A training robot carries a dummy welding torch, and this is the piece between its union collar and its neck. Lengths count forward from the collar's front end. The collar is 90 mm across and has an M78 × 1.5 internal thread, free for 17 mm inward. The neck is a polished 16 mm rod, 195 mm long, whose front end must stand at 255 mm; a cone, 34 mm across, is glued on it and stands against this part. Trainees bump the torch's tip, at 338 mm, with up to 100 N sideways. The neck must be replaceable by hand tools, and the whole should look like a real torch and weigh little. 300 a year.

The rod's length and its front end put its rear end at 60 mm, so that is where the bore's floor lies. The part is round all over, hence turned from 6061 bar and painted.

The bore runs from 60 to 96 mm, a 36 mm grip on the rod. A bump gives 100 × 0.26 = 26 N m about its middle, and 6 × 26,000 / (16 × 36²) = 7.5 MPa on the bore, which aluminium bears easily. Two M5 set screws, 16 mm apart, hold the rod, so a bent neck is changed with one key.

At the rear a thread of 10 mm with a run-out groove enters the collar, 13 mm of the 17 available, and an 86 mm shoulder stops against the collar's end. From there the outside steps down to 52 and 42 mm, so that it leads the eye to the cone. The thick rear is hollowed to 60 mm for lightness.

The model, in build123d:

```python
"""Torch body, about the x axis, with its front toward +x.

Heights count from the tool flange's face at x = 75; the collar's front end, the brief's zero, is at height 80 (x = 155).
"""

import math
from typing import NamedTuple
from build123d import *

FLANGE_X = 75
LEAD = 0.5  # lead-in chamfer of seats and spigots
SLIP = 0.02  # added to the radius of the neck's bore
PITCH = {3: 0.5, 4: 0.7, 5: 0.8, 6: 1, 8: 1.25, 10: 1.5, 12: 1.75}
TAP_DRILL = {3: 2.5, 4: 3.3, 5: 4.2, 6: 5, 8: 6.8, 10: 8.5, 12: 10.2}
CLEARANCE = {3: 3.4, 4: 4.5, 5: 5.5, 6: 6.6, 8: 9, 10: 11, 12: 13.5}
COUNTERBORE = {3: 6.5, 4: 8, 5: 10, 6: 11, 8: 14, 10: 18}
POINT = 0.3  # height of a 118 degree drill point, in diameters


def upward(z, x=0, y=0):
    return Plane((x, y, z), (1, 0, 0), (0, 0, 1))


def forward(x, y=0, z=0):
    return Plane((x, y, z), (0, 1, 0), (1, 0, 0))


class Cut(NamedTuple):
    """A feature that goes depth into the face "on", and clears what stands up to rise above it.

    kind: face, back (a face behind a bore), flat and slot (over an outline), seat (a fitting bore), bore, groove (in a bore), spigot, hole, sink, dowel, tap.
    cored: the diameter that is open before it is cut; round a spigot, the diameter that is cleared.
    broken: a hole or tap that stays open to the hand is countersunk.
    """
    kind: str
    on: Plane
    d: float = 0
    depth: float = 0
    at: tuple = ((0, 0),)
    rise: float = 0
    cored: float = 0
    outline: tuple = ()
    broken: bool = False

    @property
    def countersink(self):
        return math.ceil(self.d) + 2 * LEAD

    @property
    def drilled(self):
        """Depth of a tapped hole's core at its full diameter."""
        return self.depth + 1.5 * PITCH[self.d] + 0.3

    @property
    def pilot(self):
        """The drill before the reamer."""
        return round(self.d) - (0.15 if self.d < 13 else 0.25)


class Bolts(NamedTuple):
    """Screws whose heads bear grip above the tapped face "on"."""
    on: Plane
    at: list
    size: int
    grip: float
    length: int
    standard: str = "ISO4762"

    def holes(self, sink=0, through=None):
        under = self.on.offset(self.grip)
        sinks = [Cut("sink", under, COUNTERBORE[self.size], at=self.at, rise=sink)] if sink else []
        return [*sinks, Cut("hole", under, CLEARANCE[self.size], (through or self.grip) + 0.5, self.at)]

    def taps(self, through=0):
        pitch = PITCH[self.size]
        return [Cut("tap", self.on, self.size, through + 2 * pitch if through else self.length - self.grip + 1.6 * pitch, self.at)]


def cutter(cut):
    """The room that one cut takes, about its own axis."""
    r = cut.d / 2
    if cut.kind == "flat":
        return Solid.extrude(Face(Wire.make_polygon(cut.outline)), (0, 0, cut.rise))
    if cut.kind == "slot":
        plan = Face(Wire.make_polygon(cut.outline))
        return Solid.extrude(plan.fillet_2d(cut.d / 2, plan.vertices()), (0, 0, cut.rise))
    if cut.kind == "spigot":
        side = [(r - LEAD, cut.rise), (r, cut.rise - LEAD), (r, 0), (cut.cored / 2, 0), (cut.cored / 2, cut.rise)]
        return Solid.revolve(Face(Wire.make_polygon([(u, 0, v) for u, v in side])), 360, Axis.Z)
    if cut.kind == "tap":
        core = TAP_DRILL[cut.d]
        side = [(r, cut.rise), (r, -cut.depth), (core / 2, -cut.depth), (core / 2, -cut.drilled), (0, -cut.drilled - POINT * core)]
    elif cut.kind == "hole":
        side = [(r, cut.rise), (r, -cut.depth), (0, -cut.depth - POINT * cut.d)]
    elif cut.kind == "dowel":
        side = [(r, 0), (r, -cut.depth), (r - 0.04, -cut.depth), (r - 0.04, -cut.depth - 1), (0, -cut.depth - 1 - POINT * cut.pilot)]
    elif cut.kind == "seat":
        side = [(r + LEAD, 0), (r, -LEAD), (r, -cut.depth), (0, -cut.depth)]
    else:
        side = [(r, cut.rise), (r, -cut.depth), (0, -cut.depth)]
    if cut.broken:
        side[:1] = (cut.countersink / 2, 0), (r, r - cut.countersink / 2)
    return Solid.revolve(Face(Wire.make_polygon([(u, 0, v) for u, v in [(0, side[0][1]), *side]])), 360, Axis.Z)


def machine(cuts):
    """Takes the cuts out of the part being built: first faces and bores, then the holes in them."""
    for kinds in (("flat", "face", "back", "slot"), ("spigot",), ("seat", "bore", "groove", "sink"), ("hole", "dowel", "tap")):
        tools = [cut.on.location * Pos(*spot) * cutter(cut) for cut in cuts if cut.kind in kinds for spot in cut.at]
        if tools:
            add(tools, mode=Mode.SUBTRACT)


class Round(NamedTuple):
    """A body of revolution about the normal of "on": corners (radius, height), with the square outer edges broken."""
    on: Plane
    corners: list
    edge: float = LEAD

    @property
    def profile(self):
        points = [Vector(*p) for p in self.corners]
        way = math.copysign(1, sum(a.cross(b).Z for a, b in zip(points, points[1:] + points[:1])))
        broken = []
        for a, b, c in zip(points[-1:] + points[:-1], points, points[1:] + points[:1]):
            before, after = a - b, c - b
            square = way * after.normalized().cross(before.normalized()).Z > 0.999
            if self.edge and square and b.X > 0 and min(before.length, after.length) > 2.5 * self.edge:
                broken += [b + before.normalized() * self.edge, b + after.normalized() * self.edge]
            else:
                broken.append(b)
        return [(p.X, p.Y) for p in broken]


def tube(on, inner, outer, low, high, edge=LEAD):
    return Round(on, [(inner / 2, low), (outer / 2, low), (outer / 2, high), (inner / 2, high)], edge)


def turn(shape, mode=Mode.ADD):
    with BuildSketch(Plane(shape.on.origin, shape.on.x_dir, -shape.on.y_dir)) as half:
        Polygon(*shape.profile, align=None)
    revolve(half.sketch, Axis(shape.on.origin, shape.on.z_dir), mode=mode)


TORCH = forward(FLANGE_X)
COLLAR_Z, COLLAR_THREAD = (50, 80), (78, 1.5)
NECK = 16
NECK_Z = (140, 335)
BODY_END = 176
RELIEF = 3
TORCH_BODY = Round(TORCH, [(30, 67), (39, 67), (39, COLLAR_Z[1]), (43, COLLAR_Z[1]), (43, 102), (36, 111), (26, 113), (26, 136), (23, 140), (21, 142), (21, BODY_END),
                           (NECK / 2 + SLIP, BODY_END), (NECK / 2 + SLIP, NECK_Z[0]), (0, NECK_Z[0]), (0, 100), (30, 100)])
NECK_SET_SCREWS = Bolts(upward(21, FLANGE_X + 158), [(-8, 0), (8, 0)], 5, -1, 12, "ISO4026")
TORCH_BODY_CUTS = [Cut("tap", NECK_SET_SCREWS.on, 5, 15, NECK_SET_SCREWS.at)]
BODY_RELIEF = (75.6, COLLAR_Z[1] - RELIEF, RELIEF)


def relief(groove, thread):
    diameter, low, width = groove
    turn(tube(TORCH, diameter, thread + 0.2, low, low + width, 0), Mode.SUBTRACT)


with BuildPart() as body:
    turn(TORCH_BODY)
    relief(BODY_RELIEF, COLLAR_THREAD[0])
    machine(TORCH_BODY_CUTS)

result = body.part
```
